The switch's main shaft turns 180° and has to move a cam plate 75.4 mm in a straight line. Design the rack between them, for 300 switches a year.

The gear on the shaft has 32 teeth of module 1.5, 20°, so its pitch radius is 24 mm. The cam plate's mounting face lies 35 mm from the shaft's axis. The plate is 4 mm thick there, with five countersunk holes for M4 x 8 screws, 20 mm apart and centred on the rack's length.

In depth, the gear's teeth run from 13.1 to 22.6 mm, the screws stand at 18.5 mm, and a fixed plate ends at 12 mm.

At mid-travel the rack's middle is level with the shaft, and one of the gear's teeth points straight at it. Fixed pillars, 10 mm across, stand 90 mm above and below the shaft, and the rack must stop against them at both ends of the travel.

A changeover takes 33 N m at the shaft. A stalled motor can give 67 N m.

Half a turn of a 24 mm pitch radius gives pi x 24 = 75.4 mm, so a plain rack of module 1.5 does the job directly.

The stops set its length: 2 x (90 - 5 - 37.7) = 94.6 mm. At either end of the travel that still leaves 9.6 mm, about two teeth, beyond the gear's centre line. The pitch line lies 35 - 24 = 11 mm over the back, which makes the rack 12.5 mm high. It is 12 mm wide, covers the gear's full face and stays 0.5 mm from the fixed plate.

The teeth carry 33 / 0.024 = 1,375 N. With a form factor of 0.48 the root sees 1,375 / (9.5 x 1.5 x 0.48) = 200 MPa, and about twice that when stalled. This calls for 42CrMo4, and nitriding protects the flanks from wear.

Five M4 threads enter 5.5 mm from the back and leave 3.6 mm under the tooth gaps. A tooth gap sits at mid-length. Drawn bar is not stocked at 12 x 12.5 mm, and the ends are the stops, so the blank is sawn from 16 mm square bar and milled to width, height and length before threads and teeth are cut.

The part in CadQuery (millimetres):

```python
"""Rack. Along y with its back on z = 0 and a gap at its middle."""

from math import pi, radians, tan
import cadquery as cq

TIE_Z = 90
CAM_X, CAM_T = -39, 4
PILLAR_D = 10
RACK_SCREWS = (-40, -20, 0, 20, 40)
MODULE = 1.5
MAIN_TEETH = 32
BACKLASH = 0.1
MAIN_R = MODULE * MAIN_TEETH / 2
STEP = MAIN_R * pi / 2  # half the cam plate's travel, for a quarter turn
RACK_W = 12
RACK_THREAD = 5.5
RACK_GAPS = 21
RACK_L = 2 * (TIE_Z - STEP) - PILLAR_D  # at each end of the travel rack and cam plate meet a fixed pillar, which takes the stalled motor's 2.8 kN
RACK_LINE = -MAIN_R - CAM_X - CAM_T  # pitch line over the rack's back

slope = tan(radians(20))
half = (pi * MODULE / 2 + BACKLASH) / 2
root, tip = half - 1.25 * MODULE * slope, half + MODULE * slope

gaps = (
    cq.Sketch()
    .rarray(pi * MODULE, 1, RACK_GAPS, 1)
    .polygon(
        [
            (-root, -1.25 * MODULE),
            (root, -1.25 * MODULE),
            (tip, MODULE),
            (-tip, MODULE),
            (-root, -1.25 * MODULE),
        ]
    )
)
teeth = cq.Workplane("YZ", origin=(0, 0, RACK_LINE)).placeSketch(gaps).extrude(RACK_W, both=True)
screws = cq.Workplane("XY").pushPoints([(0, y) for y in RACK_SCREWS]).circle(4 / 2).extrude(RACK_THREAD)

rack = (
    cq.Workplane("XY")
    .box(RACK_W, RACK_L, RACK_LINE + MODULE, centered=(True, True, False))
    .cut(teeth)
    .cut(screws)
)

result = rack
```
